The main switch of a school's underwater vehicle sits in a pocket of the hull, and this part must keep it pressed onto its seal, in sea water and against 0.03 MPa of gas from inside. About the switch's axis there is a hexagon 18 mm across flats that stands 0.1 mm out of the hull's face, then a round collar of 12 mm, and 4.1 mm above the hexagon a fixed bar knob of 18 x 5 mm that can't be taken off; the hull has two M3 threads 15 mm to either side, in line with the knob when it is on. One vehicle takes one, so 150 a year.

The knob stays on, so the opening has to pass over it. I cut a keyhole: a 12.6 mm hole for the collar, crossed by a slot of 19 x 6 mm for the bar. With the knob turned to on, the plate drops over it and its screw holes line up with the threads.

It is laser-cut from 1.9 mm stainless 316, then tumbled and passivated for sea water. That thickness leaves 2.2 mm under the knob. The outline is 38 x 18 mm, which puts 3.8 mm of metal between the slot and each 3.4 mm screw hole.

Because the hexagon stands 0.1 mm proud, the plate bears on it before it touches the hull, and the screws press the switch home. Gas pushes on the seal's area with only about 5 N.

The part in build123d (millimetres):

```python
"""Lock plate. Presses the main switch's hexagon into its pocket and onto its seal. Its keyhole passes over the knob"""

from build123d import *

PORT_PLAY = 0.2
PLAIN_PORT = {12: 12.2, 16: 16.5}
KNOB = (18, 5, 14)  # the main switch's bar knob
LOCK_W = 18
LOCK_L = 38
LOCK_PITCH = 30
CLEAR3 = 3.4
SHEET_T = 1.9

with BuildPart() as plate:
    with BuildSketch():
        RectangleRounded(LOCK_L, LOCK_W, 3)
        Circle(PLAIN_PORT[12] / 2 + PORT_PLAY, mode=Mode.SUBTRACT)
        RectangleRounded(KNOB[0] + 1, KNOB[1] + 1, 1.5, mode=Mode.SUBTRACT)
        with GridLocations(LOCK_PITCH, 0, 2, 1):
            Circle(CLEAR3 / 2, mode=Mode.SUBTRACT)
    extrude(amount=SHEET_T)

result = plate.part
```
